This is the front edge of the loading opening in an inspection booth. Operators lift panels over it and lean on it: allow 1,000 N at mid-span.

It is welded between two 60 mm square posts that stand 1,250 mm apart. Take its own centre as datum, x along it, y to the rear, z up; its top face is at z 30. A yellow guard tube, 1,110 mm long, sits on top, with M5 threads in its underside at x -450, 0 and 450, y -6. No screw head may show from above. A sheet panel below the opening is screwed to the sill's rear face, y 30, with four M5 at x ±180 and ±540, z -16. The frame is powder coated after welding. We build 12 a year.

I use 60 x 60 x 3 S235 tube, sawn to 1,250 mm, so it meets the posts flush. With 1,000 N in the middle and the ends taken as hinged, the moment is 1,000 × 1,250 / 4 = 312 N m. At the pierced middle section, about 10,200 mm³, that makes 31 MPa, and the sill sags about 0.5 mm.

The guard must be held from below. Its screws pass 5.5 mm holes in the top wall, and a 13 mm hole in the bottom wall under each lets in the 8.5 mm head and the key. The heads bear on the inside of the top wall, out of sight.

The rear face gets four countersunk holes for M5 rivet nuts, set after coating. Since the posts shut both ends of the tube, these holes also let the hot air out during welding.

The model, in build123d:

```python
"""Sill."""

from build123d import *

CLEAR = {3: 3.4, 4: 4.5, 5: 5.5, 6: 6.6, 8: 9, 10: 11}
RIVET_HOLE = {4: 6.1, 5: 7.1}
RIVET_HEAD = {4: 9, 5: 10}
TUBE, TUBE_WALL, TUBE_R = 60, 3, 4
HALF = TUBE / 2
BAY = 1250
SCREW_ROW = 16
CROSS_SCREWS = (-540, -180, 180, 540)
GUARD_Y = 24
GUARD_SCREWS, GUARD_ACCESS = (-450, 0, 450), 13
FLIP = Rot(180, 0, 0)
CUT = Mode.SUBTRACT


def seat(point, out):
    """A place on a face, with z out of the face."""
    return Plane(point, z_dir=out).location


def disc(d, z0, z1, mode=Mode.ADD):
    with Locations((0, 0, (z0 + z1) / 2)):
        Cylinder(d / 2, abs(z1 - z0), mode=mode)


def bore(d, depth):
    disc(d, -depth, 0, CUT)


def sunk_bore(d, head, depth):
    bore(d, depth)
    Cone(d / 2, head / 2, (head - d) / 2, align=(Align.CENTER, Align.CENTER, Align.MAX), mode=CUT)


def rivet_hole(d, depth):
    sunk_bore(RIVET_HOLE[d], RIVET_HEAD[d], depth)


def tube(plane, start, end, holes, wide=TUBE, high=TUBE, radius=TUBE_R, wall=TUBE_WALL):
    """A hollow section along the plane's z, with (size, places) holes through one wall; sizes 4 and 5 take a rivet nut of that thread."""
    with BuildPart() as piece:
        with BuildSketch(plane.offset(start)):
            RectangleRounded(wide, high, radius)
            RectangleRounded(wide - 2 * wall, high - 2 * wall, radius - wall, mode=CUT)
        extrude(amount=end - start)
        for d, places in holes:
            with Locations(*places):
                (rivet_hole if d in RIVET_HOLE else bore)(d, wall + 1)
    return piece.part


def rail(length, *holes, **section):
    return tube(Plane.YZ, -length / 2, length / 2, holes, **section)


def side_row(xs, side, row):
    return [seat((x, side * HALF, row * SCREW_ROW), (0, side, 0)) for x in xs]


result = rail(BAY, (5, side_row(CROSS_SCREWS, 1, -1)), (CLEAR[5], [Pos(x, GUARD_Y - HALF, HALF) for x in GUARD_SCREWS]), (GUARD_ACCESS, [Pos(x, GUARD_Y - HALF, -HALF) * FLIP for x in GUARD_SCREWS]))
```
